In a circuit breaker that must trip even with its handle held, this lever supports the toggle until a latch lets it go, then swings 15° forward at its free end. Positions are from its 8 mm pivot pin, toward the load end and backward: the toggle's 6 mm pin lies at 35.3 mm and 0.7 mm forward, and pushes forward with 1,440 N when the contacts are closed. An 8 mm latch roller, centred at 84 mm and 16 mm back, holds the free end down; it escapes toward the load end and must stay pushed aside until the reset. To reset, a 6 mm pin on the handle's lever, at 75.1 mm and 11.2 mm back when off, presses the cradle back with up to 600 N. Link and latch plates leave 3.4 mm for its thickness; 10,000 are needed a year.

The roller holds 1,440 x 35.3 / 84 = about 600 N on a narrow edge, and that edge must not wear, because its length sets the release. The cradle is blanked from 3 mm 42CrMo4, hardened to 48 HRC and blackened. Its thickness leaves 0.2 mm to the plates on either side.

The tip reaches only 0.8 mm past the roller's centre, so a small movement of the latch frees it. Below the tip, the end follows an arc of 87 mm radius about the pivot. As the cradle swings, the roller runs on this arc and cannot return early. The arc covers 18°, 3° more than the swing.

On the front edge, a straight face sloped at 18° takes the reset pin. Behind this face the arm is about 10.7 mm deep, its most stressed place: 600 N at 32 mm gives some 330 MPa, which the hardened steel bears easily.

The model, in CadQuery:

```python
"""Cradle, with its pivot at the origin.

x runs toward the line end and y forward, so places toward the load end or backward are negative.
"""

import math

import cadquery as cq


def turned(point, angle):
    v, a = cq.Vector(point), math.radians(angle)
    return cq.Vector(v.x * math.cos(a) - v.y * math.sin(a), v.x * math.sin(a) + v.y * math.cos(a))


def polar(radius, angle):
    return turned((radius, 0), angle)


AXLE = cq.Vector(-32, 28)
WIPE = 2.2
YOKE = cq.Vector(-10, 55)
CRADLE = cq.Vector(22.5, 96)
LATCH = cq.Vector(-65, 62)
OFF = 21
CRADLE_SWING = 14.95
LINK_T = 3
UPPER, LOWER, LEAN, PAST_STRAIGHT = 39, 20, 14, 1.5
PIN_HOLE = 8.15
YOKE_PIN = 6
DRIVE = cq.Vector(34, 13)  # on the crossbar
KNEE_ON = AXLE + turned(DRIVE, -WIPE) + polar(LOWER, 90 + LEAN)
LINK_ON = LEAN + PAST_STRAIGHT - 90
HIP = KNEE_ON - polar(UPPER, LINK_ON)
RESET_ARM, CAM_SLOPE = polar(52, 124), -18  # on the yoke, and the face of the cradle that it presses
RESET_PIN = YOKE + turned(RESET_ARM, OFF)
ROLLER = cq.Vector(3.5, 18)
ROLLER_SIZE = (8, 3.1, 3.2)
CATCH = LATCH + ROLLER - cq.Vector(0.8, ROLLER_SIZE[0] / 2)  # the cradle's tip, just past the roller's centre


tip, hip = CATCH - CRADLE, HIP - CRADLE
cam = RESET_PIN - CRADLE - polar(YOKE_PIN / 2, 90 + CAM_SLOPE)
heel = turned(tip, CRADLE_SWING + 3)  # the arc keeps the latch back until the reset
outline = [
    heel,
    (-60.5, -36),
    (-48.5, -26),
    (-26.5, -13),
    (8.5, -8.5),
    (8.5, 8.5),
    hip + cq.Vector(-2.8, 6.5),
    hip + cq.Vector(-6.5, 2.8),
    hip + cq.Vector(-7.5, -8),
    cam + polar(19, CAM_SLOPE),
    cam - polar(3.3, CAM_SLOPE),
    tip + cq.Vector(5.7, 0),
    tip,
]

cradle = (
    cq.Workplane("XY", origin=(0, 0, -LINK_T / 2))
    .polyline([cq.Vector(p).toTuple() for p in outline])
    .threePointArc(turned(tip, 9).toTuple(), heel.toTuple())
    .close()
    .extrude(LINK_T)
    # the two ends of the arc stay sharp
    .edges("|Z")
    .filter(lambda e: min((e.Center() - tip).Length, (e.Center() - heel).Length) > 0.1)
    .fillet(1)
)
cradle = cradle.faces(">Z").workplane(origin=(0, 0, 0)).hole(PIN_HOLE)
cradle = cradle.faces(">Z").workplane(origin=(hip.x, hip.y, 0)).hole(6.15)

result = cradle
```
